The nut of a small ball screw slides through a greased aluminium bore of 8.5 mm, and this ring guides its rear end there at up to 37 mm/s, taking 32 N sideways in use and 66 N in a jam. It sits on the nut's 7.2 mm seat, which runs 2.5 mm from a step 8 mm across to the nut's end face; that face meets a rubber stop, so nothing may stand beyond it. On each stroke it crosses a joint where the bore opens for 0.5 mm, and a slot 5.8 mm wide runs along the bottom of the bore; the place is dry and indoors, and 3,000 rings are needed a year.

A greased slider on aluminium under a modest side load suits phosphor bronze. Bore and running face are turned in one chucking, so they are concentric.

The outside is 8.47 mm, which leaves 0.03 mm of play in the bore. The inside is 7.22 mm, 0.02 mm over the seat: room for a film of adhesive, with no press force on a hardened nut.

The ring uses the seat's whole 2.5 mm. Chamfers of 0.2 mm on both outer rims lead it over the joint in either direction and leave 2.1 mm of running length, four times the 0.5 mm opening. Towards the slot only 8.47 − 5.8 = 2.7 mm of the width bears, and over the joint only 2.1 − 0.5 = 1.6 mm of the length, so a jam gives at most 66 / (2.7 × 1.6) = 15 MPa on average. A 0.1 mm chamfer in the front of the bore clears the corner at the nut's step.

The model, in FreeCAD:

```python
"""Guide ring."""

import FreeCAD as App
import Part
from FreeCAD import Vector

EDGE_BREAK = 0.1
PLAY = 0.03
CLOSE = 0.02  # play of the bonded seat
GUIDE_BORE = 8.5
MOUTH = 0.2
GUIDE_RING_SEAT, GUIDE_RING_L = 7.2, 2.5  # takes the side load at the nut's rear, so that the balls carry thrust only


def rims(part, *places):
    """The circular edges at each (diameter, z)."""
    circles = [e for e in part.Edges if isinstance(e.Curve, Part.Circle)]
    return [e for e in circles for d, z in places if abs(2 * e.Curve.Radius - d) < 1e-4 and abs(e.Curve.Center.z - z) < 1e-4]


def washer(d, hole, t):
    return Part.makeCylinder(d / 2, t).cut(Part.makeCylinder(hole / 2, t))


outside = GUIDE_BORE - PLAY
part = washer(outside, GUIDE_RING_SEAT + CLOSE, GUIDE_RING_L)
part = part.makeChamfer(MOUTH, rims(part, (outside, 0), (outside, GUIDE_RING_L)))  # rides over the joint in the bore
part = part.makeChamfer(EDGE_BREAK, rims(part, (GUIDE_RING_SEAT + CLOSE, 0)))

result = part
Part.show(result)
```
